Two short linear rails carry the stage of a lab machine above its base plate. Each rail needs a support that sets its height and direction. Datum: the rail's middle, x across, y along, base surface z = 0.

- Rail: 12 mm wide, 88 mm long, underside at z = 34, four M3 screws at 25 mm pitch. It must be held straight against a reference edge. The rail's blocks run 3 mm above its underside.
- End stops: 12 mm diameter rubber buffers at y = ±50.35, M3, standing level with the rail's underside and struck with up to 100 N.
- Base: M5 screws from below at y = ±25; 4 mm dowel positions at y = ±42, one round and one slotted along y.
- Load: 700 N down per support when the press above stalls.
- Spilled liquid may reach it.
- Quantity: 240 a year.

The load is small: 700 N over an 88 x 12 mm rail foot is 0.7 MPa. Accuracy decides instead, so the part is milled from 6061 and anodised against spills.

It takes two set-ups. The foot comes first, with its dowel holes and M5 threads; then the rail's face and shoulder are cut with the finished foot as reference. That ties the rail's height and direction to the base.

The bar is 16 mm wide, leaving a 2 mm shoulder beside the 12 mm rail. The shoulder stands 1 mm high, enough to push the rail against and 2 mm clear of the blocks. It runs only along the rail's 88 mm, so the buffers sit on the flat beyond it. At 114 mm long, the bar supports both buffers fully. The dowels are pressed into this part; the slot in the base takes up pitch error.

CAD program (FreeCAD, mm):

```python
"""Riser."""

import FreeCAD as App
import Part
from FreeCAD import Vector

UP = Vector(0, 0, 1)
DOWN = Vector(0, 0, -1)


def grid(xs, ys):
    return [(x, y) for x in xs for y in ys]


def both(size, about=0):
    return about - size, about + size


def row(count, pitch, about=0):
    return [about + (k - (count - 1) / 2) * pitch for k in range(count)]


PITCH = {3: 0.5, 4: 0.7, 5: 0.8, 6: 1}
DOWEL_D = 4
DOWEL_IN = 6
LEAD_IN = 0.5
Y_TRAVEL = 5
BASE_Z, BASE_T = 2, 15
BASE_TOP = BASE_Z + BASE_T
RAIL_12 = dict(w=12, h=8, waist=10, pitch=25, top=13, gap=3, wide=27, long=34.7, steel=21.7, along=15, across=20, deep=3.5)
RAIL_SEAT = 1
SIDE_BUFFER = dict(d=12, h=10, seat=7, m=3)  # struck from the side, the rubber is squeezed against its steel sleeve and the screw's head
TRAY_Z = 80
RECESS_DEEP = 8
RECESS_Z = TRAY_Z + RECESS_DEEP
X_RAIL_Z = RECESS_Z + RAIL_SEAT
SADDLE_TOP = X_RAIL_Z - RAIL_12["top"]
SADDLE_T = 12
SADDLE_Z = SADDLE_TOP - SADDLE_T
Y_RAIL_L = 88
Y_BLOCK_Y = 22
Y_RAIL_Z = SADDLE_Z - RAIL_12["top"]
Y_RAIL_SCREWS_Y = row(4, RAIL_12["pitch"])
Y_BUFFERS_Y = both(Y_BLOCK_Y + RAIL_12["long"] / 2 + Y_TRAVEL + SIDE_BUFFER["d"] / 2)
RISER_W, RISER_L, RISER_SCREWS_Y, RISER_DOWELS_Y = 16, 114, both(25), both(42)


def at_z(spots, z):
    return [Vector(x, y, z) for x, y in spots]


def holes(points, face, *steps, lead=0):
    """Stepped holes, each step a (diameter, depth), into a face that looks along face; lead chamfers the mouth."""
    inward = face * -1
    tools = []
    for p in points:
        if lead > 0:
            mouth = steps[0][0] / 2
            tools.append(Part.makeCone(mouth + lead, mouth, lead, p, inward))
        for d, depth in steps:
            tools.append(Part.makeCylinder(d / 2, depth, p, inward))
    return tools


def tapped(points, face, m, depth):
    """Blind threads; the core hole runs on for two and a half pitches."""
    return holes(points, face, (m, depth), (m - PITCH[m], depth + 2.5 * PITCH[m]))


def bored(points, face, *steps):
    """Seats and pilots, with a lead-in."""
    return holes(points, face, *steps, lead=LEAD_IN)


def dowel_holes(points, face, through=0):
    """Blind, or through a plate of that thickness."""
    return bored(points, face, *([(DOWEL_D, through)] if through else [(DOWEL_D, DOWEL_IN + 1), (DOWEL_D - 0.2, DOWEL_IN + 2)]))


def block(x, y, z):
    """A box between two values on each axis."""
    return Part.makeBox(*[abs(v[1] - v[0]) for v in (x, y, z)], Vector(min(x), min(y), min(z)))


height = Y_RAIL_Z - BASE_TOP
riser = block(both(RISER_W / 2), both(RISER_L / 2), (0, height))
shoulder = block((RAIL_12["w"] / 2, RISER_W / 2), both(Y_RAIL_L / 2), (height, height + RAIL_SEAT))  # the rail's shoulder
riser = riser.fuse(shoulder).removeSplitter()
riser = riser.cut(tapped(at_z(grid([0], [*Y_RAIL_SCREWS_Y, *Y_BUFFERS_Y]), height), UP, 3, 6.5))
riser = riser.cut(tapped(at_z(grid([0], RISER_SCREWS_Y), 0), DOWN, 5, 10))
riser = riser.cut(dowel_holes(at_z(grid([0], RISER_DOWELS_Y), 0), DOWN))

result = riser.removeSplitter()
Part.show(result)
```
